Two feet per robot, 200 a year, one design for left and right. The robot weighs about 1.9 kg and walks on smooth indoor floors.

An ankle bracket stands on each foot. Its base is up to 58 mm across the foot and 32 mm along it, flat over the middle 26 mm of that length, with M2 clearance holes 16.6 mm either side of its centre and 8.3 mm ahead and behind. From that centre, the walk needs support at least 60 mm forward, 40 mm back and 25 mm to each side. The two feet's centres stand 110 mm apart.

A landing can put 40 N upward on any point of the edge. A thin grip layer will be glued underneath, so nothing may stand proud there.

Support on all sides under 40 N at the edge calls for a plate that is wide, thin and stiff. I take 1.5 mm 5052 aluminium, laser-cut, folded and anodised.

The flat part is 58 mm wide, like the bracket's base, and reaches 70 mm forward and 48 mm back. The toe is the worst place: 40 N acts 57 mm ahead of the bracket's flat base, so 2.28 N m on 58 x 1.5 mm gives 105 MPa. The sheet yields near 190 MPa. Rims turned up at 60 degrees along both sides stiffen that section further, and bring the width to 68 mm, well clear of the other foot.

Four screws go in from below. Their countersinks are 4.5 mm across, so the heads lie flush under the grip layer. The toe corners have 12 mm radii and the heel's 8 mm, and there are two 13 mm holes near the toe. The outline is symmetrical, so one part serves both sides.

CAD program (OpenSCAD, mm):

```openscad
// Foot.

$fn = 96;

SHEET = 1.5;
BEND_R = 1.5;
BEND_ZONE = SHEET + BEND_R;
GRID = 8.3;  // the screw holes lie one step ahead and behind, and two to either side
M2_HOLE = 2.4;
CORNER_HOLES = [for (x = [1, -1], y = [1, -1]) [x * 2 * GRID, y * GRID]];  // for the ankle bracket's screws
FOOT_W = 58;
TOE = 70;
HEEL = 48;
TOE_R = 12;
HEEL_R = 8;
RIM_L = 7;
RIM_ANGLE = 60;
RIM_FROM = -54;
RIM_TO = 38;
RIM_R = 4;
TOE_HOLE = 13;
TOE_HOLE_X = 12.7;
TOE_HOLE_Y = -56;
COUNTERSINK = 4.5;  // ISO 10642 M2
BEND_STEPS = 16;
eps = 0.01;

corner = FOOT_W / 2 + BEND_ZONE * tan(RIM_ANGLE / 2);
tip = [corner + RIM_L * cos(RIM_ANGLE), RIM_L * sin(RIM_ANGLE)];

// Points along the right-hand bend, from the sole up to the rim.
function bend(r) = [
    for (i = [0 : BEND_STEPS])
        let (a = RIM_ANGLE * i / BEND_STEPS)
        [FOOT_W / 2 + r * sin(a), BEND_ZONE - r * cos(a)]
];

function reversed(points) = [for (i = [len(points) - 1 : -1 : 0]) points[i]];

// Section of folded sheet: the sole with a rim bent up on either side.
module sheet_section() {
    right = concat(
        bend(BEND_ZONE),
        [tip, tip + SHEET * [-sin(RIM_ANGLE), cos(RIM_ANGLE)]],
        reversed(bend(BEND_R))
    );
    left = [for (p = reversed(right)) [-p[0], p[1]]];
    polygon(concat(right, left));
}

// Rounds off both ends of the right-hand rim's free edge.
module rim_corner_cutters() {
    translate([tip[0], 0, tip[1]])
        rotate([0, -RIM_ANGLE, 0])
            for (end = [[RIM_TO, 1], [RIM_FROM, -1]])
                translate([-RIM_R, end[0] - end[1] * RIM_R, -eps])
                    linear_extrude(SHEET + 2 * eps)
                        scale([1, end[1]])
                            difference() {
                                square(RIM_R + eps);
                                circle(RIM_R);
                            }
}

module folded_sheet() {
    difference() {
        translate([0, RIM_TO, 0])
            rotate([90, 0, 0])
                linear_extrude(RIM_TO - RIM_FROM)
                    sheet_section();
        for (side = [0, 1])
            mirror([side, 0, 0])
                rim_corner_cutters();
    }
}

module sole_outline() {
    hull()
        for (x = [1, -1]) {
            translate([x * (FOOT_W / 2 - TOE_R), TOE_R - TOE]) circle(TOE_R);
            translate([x * (FOOT_W / 2 - HEEL_R), HEEL - HEEL_R]) circle(HEEL_R);
        }
}

// Screw hole, countersunk from below.
module countersunk_hole() {
    translate([0, 0, -eps]) {
        cylinder(d = M2_HOLE, h = SHEET + 2 * eps);
        cylinder(r1 = COUNTERSINK / 2 + eps, r2 = 0, h = COUNTERSINK / 2 + eps);
    }
}

module foot() {
    difference() {
        union() {
            folded_sheet();
            linear_extrude(SHEET) sole_outline();
        }
        for (x = [TOE_HOLE_X, -TOE_HOLE_X])
            translate([x, TOE_HOLE_Y, -eps])
                cylinder(d = TOE_HOLE, h = SHEET + 2 * eps);
        for (p = CORNER_HOLES)
            translate(p) countersunk_hole();
    }
}

foot();
```
